- Lines the front bearing bore of a motor's aluminium end shield. The bearing must slide along in it as the shaft grows.
- Datum: the shoulder in the shield, z = 0, z into the motor.
- Shield: bore 98 JS6, from z = 0 to 31, with a 42 mm hole through the shoulder.
- Bearing: outer ring 90 across, from z = 6 to 29.
- Wave spring washer: 76 inside, 89.4 outside. It presses on the bearing's outer ring with 400 N at a height of 3.5.
- Load: 3.5 kN across, at the bearing's middle.
- From 20 to about 100 °C. The shield grows by 0.001 mm a kelvin more than steel at this diameter.
- 3,000 a year.

Straight in aluminium, the bearing would gain about 0.07 mm of play over 80 K and could creep round under load. A steel ring grows with the bearing, but its press fit eases as the shield outgrows it. In the shield's hub, 112 outside, the 0.1 of press fit closes the bore by about 0.034 mm. Over 80 K four fifths of that comes back, so the play still grows by about 0.03 mm. That is under half of the gain in aluminium: creep is less likely, but not ruled out. It is turned from C45 tube.

The outside is 98.1 js6, pressed in by 0.1. The loosest pair keeps its grip to about 100 °C. A 1 mm chamfer leads it in, and a plain outside needs no other locking.

The bore is 90.02, between 90.012 and 90.034, so the bearing slides but does not rattle. Pressing would close a finished bore to a cone, so it is bored to size only once the ring is in the shield. The wall is 4 mm.

A lip, 2.5 thick with a 76 mm bore, carries the wave washer on steel. It leaves 3.5 mm up to the bearing, the height at which the washer gives 400 N.

The part in build123d (millimetres):

```python
"""Bearing seat. Steel ring in which the front bearing floats; its lip carries the wave washer."""

from build123d import *

LEAD_IN = 0.5  # chamfer of bores, spigots and shaft steps
FRONT_HUB_AT = 42
FRONT_BEARING = (40, 90, 23)  # 6308, floats
SEAT_D, SEAT_FIT, SEAT_LIP_D, SEAT_LIP_T = 98, 0.1, 76, 2.5  # steel ring for the floating bearing; plain outside, the loosest pair tight to about 100 C
SEAT_AT = 11
SEAT_PLAY = 0.02


def turned(*outline):
    """A body of revolution about z. Each corner is (diameter, z) or (diameter, z, fillet radius)."""
    with BuildPart() as body:
        with BuildSketch(Plane.XZ) as half:
            Polygon(*[(corner[0] / 2, corner[1]) for corner in outline], align=None)
            for d, z, *radius in outline:
                if radius:
                    fillet(half.vertices().sort_by_distance((d / 2, z))[0], radius[0])
        revolve(axis=Axis.Z)
    return body.part


d, bore, length, c = SEAT_D + SEAT_FIT, FRONT_BEARING[1] + SEAT_PLAY, FRONT_HUB_AT - SEAT_AT, LEAD_IN
with BuildPart() as seat:
    add(turned((SEAT_LIP_D, 0), (d - 4 * c, 0), (d, 2 * c), (d, length), (bore + 2 * c, length), (bore, length - c), (bore, SEAT_LIP_T), (SEAT_LIP_D, SEAT_LIP_T)))

result = seat.part
```
